A motor pinion with 13 teeth of module 1, 12 degrees right-hand and with a profile shift of +0.35 module, drives this wheel at 243 rpm, 44.98 mm from its own axis and with a ratio of 75:13. The wheel passes 21 N m in either direction to a 15 mm shaft with a 5 x 5 x 16 key, on which it is held between a shoulder, taken as zero, and a bearing cone at 18 mm. The pinion's teeth run from 2.5 to 18 mm; a neighbouring 20 mm shaft, 44.09 mm to one side, ends at 2.5 mm, a housing wall stands at 18 mm, and the case leaves a radius of 40 mm. It runs in oil for about 4,000 hours a year, the maker can't grind tooth flanks, and 6,000 are needed yearly.

With 75 teeth the wheel has a tip radius of 39 mm, so it reaches across the end of the neighbouring shaft, whose near side is only 34 mm away. The teeth therefore start 4 mm from the shoulder, 1.5 mm clear of that shaft. They end at 16 mm, which keeps 2 mm to the housing wall.

That leaves a 12 mm face, and it is enough: 21 / 0.0383 = 550 N, or 46 N per millimetre. A 23 mm hub fills the 18 mm between shoulder and bearing and takes the thrust both ways.

The key bears on 2 x 11 mm, so it sees 21,000 / 7.5 / 22 = 127 MPa. The keyway runs through the whole hub, so it can be broached in one pass.

The blank is forged in 20MnCr5, turned, broached, hobbed and carburised, and the bore is ground last. The flanks stay as hobbed. A profile shift of -0.35 module balances the pinion's positive one, which keeps its 13 teeth from being undercut.

CAD program (FreeCAD, mm):

```python
"""First wheel."""

import FreeCAD as App
import Part
from FreeCAD import Vector
from math import acos, atan, cos, degrees, pi, radians, sin, tan


def polar(r, angle, z=0):
    return Vector(r * cos(radians(angle)), r * sin(radians(angle)), z)


STAGES = {1: (1, 13, 75, 1), 2: (1.25, 14, 55, -1), 3: (2, 13, 53, 1)}  # module, pinion, wheel, the pinion's hand
HELIX, PRESSURE, SHIFT, BACKLASH = 12, 20, 0.35, 0.06  # each gear is thinned by the backlash


def gear(stage, wheel):
    """Module, teeth, profile shift and helix angle."""
    module, small, large, hand = STAGES[stage]
    return (module, large, -SHIFT, -hand * HELIX) if wheel else (module, small, SHIFT, hand * HELIX)


def radii(stage, wheel):
    """Root, pitch and tip radius."""
    module, count, shift, _ = gear(stage, wheel)
    pitch = module * count / 2 / cos(radians(HELIX))
    return pitch + module * (shift - 1.25), pitch, pitch + module * (shift + 1)


def lead(stage, wheel):
    return 2 * pi * radii(stage, wheel)[1] / tan(radians(gear(stage, wheel)[3]))


WHEELS = {1: (15, 23, 18, 4, 12), 2: (20, 33, 32.5, 6.5, 26), 3: (34, 50, 53, 5, 44)}  # bore, hub, length, start and width of the teeth
KEYS = {5: (5, 3, 2.3), 6: (6, 3.5, 2.8), 8: (7, 4, 3.3), 10: (8, 5, 3.3)}  # DIN 6885, by width: height, depth in the shaft, in the hub
KEY_SEATS = {"end": (30, 8, 50, 30), 3: (34, 10, 50, 141.5), 2: (20, 6, 28, 96), 1: (15, 5, 16, 50), "motor": (19, 6, 28, 20)}  # shaft, width, length, middle


def turned(outline):
    """A closed outline of (radius, z), revolved."""
    points = [Vector(r, 0, z) for r, z in outline]
    face = Part.Face(Part.makePolygon(points + points[:1]))
    return face.revolve(Vector(0, 0, 0), Vector(0, 0, 1), 360)


def teeth(stage, wheel, start, width, over=0):
    """Helical involute teeth; the middle of a tooth lies on +X at the start."""
    module, count, shift, _ = gear(stage, wheel)
    root, pitch, tip = radii(stage, wheel)
    pressure = atan(tan(radians(PRESSURE)) / cos(radians(HELIX)))
    base = pitch * cos(pressure)
    half = (pi / 2 + 2 * shift * tan(radians(PRESSURE))) / count - BACKLASH / 2 / pitch + tan(pressure) - pressure
    low = max(base, root)
    flank = [(r, degrees(half - tan(acos(base / r)) + acos(base / r))) for r in [low + (tip + over - low) * (i / 5) ** 1.5 for i in range(6)]]
    flank[0] = (root, flank[0][1])
    rising, falling = [[polar(r, side * a, start) for r, a in flank] for side in (-1, 1)]
    falling.reverse()

    rising_curve = Part.BSplineCurve()
    rising_curve.interpolate(rising)
    falling_curve = Part.BSplineCurve()
    falling_curve.interpolate(falling)
    tooth = [
        rising_curve.toShape(),
        Part.Arc(rising[-1], polar(tip + over, 0, start), falling[0]).toShape(),
        falling_curve.toShape(),
        Part.Arc(falling[-1], polar(root, 180 / count, start), polar(root, 360 / count - flank[0][1], start)).toShape(),
    ]
    section = Part.Wire([edge.rotated(Vector(0, 0, 0), Vector(0, 0, 1), i * 360 / count) for i in range(count) for edge in tooth])

    spine = Part.Wire([Part.makeLine(Vector(0, 0, start), Vector(0, 0, start + width))])
    turn = lead(stage, wheel)
    helix = Part.makeHelix(abs(turn), width, 1, 0, turn < 0)
    helix.translate(Vector(0, 0, start))
    sweep = Part.BRepOffsetAPI.MakePipeShell(spine)
    sweep.setAuxiliarySpine(helix, True, 0)
    sweep.add(section)
    sweep.build()
    sweep.makeSolid()
    return sweep.shape()


stage = 1

bore, hub, length, start, width = WHEELS[stage]
key = KEY_SEATS[stage][1]
body = teeth(stage, True, start, width)
body = body.fuse(Part.makeCylinder(hub / 2, length))
body = body.cut(turned([(0, 0), (bore / 2 + 0.5, 0), (bore / 2, 0.5), (bore / 2, length - 0.5), (bore / 2 + 0.5, length), (0, length)]))
body = body.cut(Part.makeBox(bore / 2 + KEYS[key][2], key, length, Vector(0, -key / 2, 0)))

result = body
Part.show(result)
```
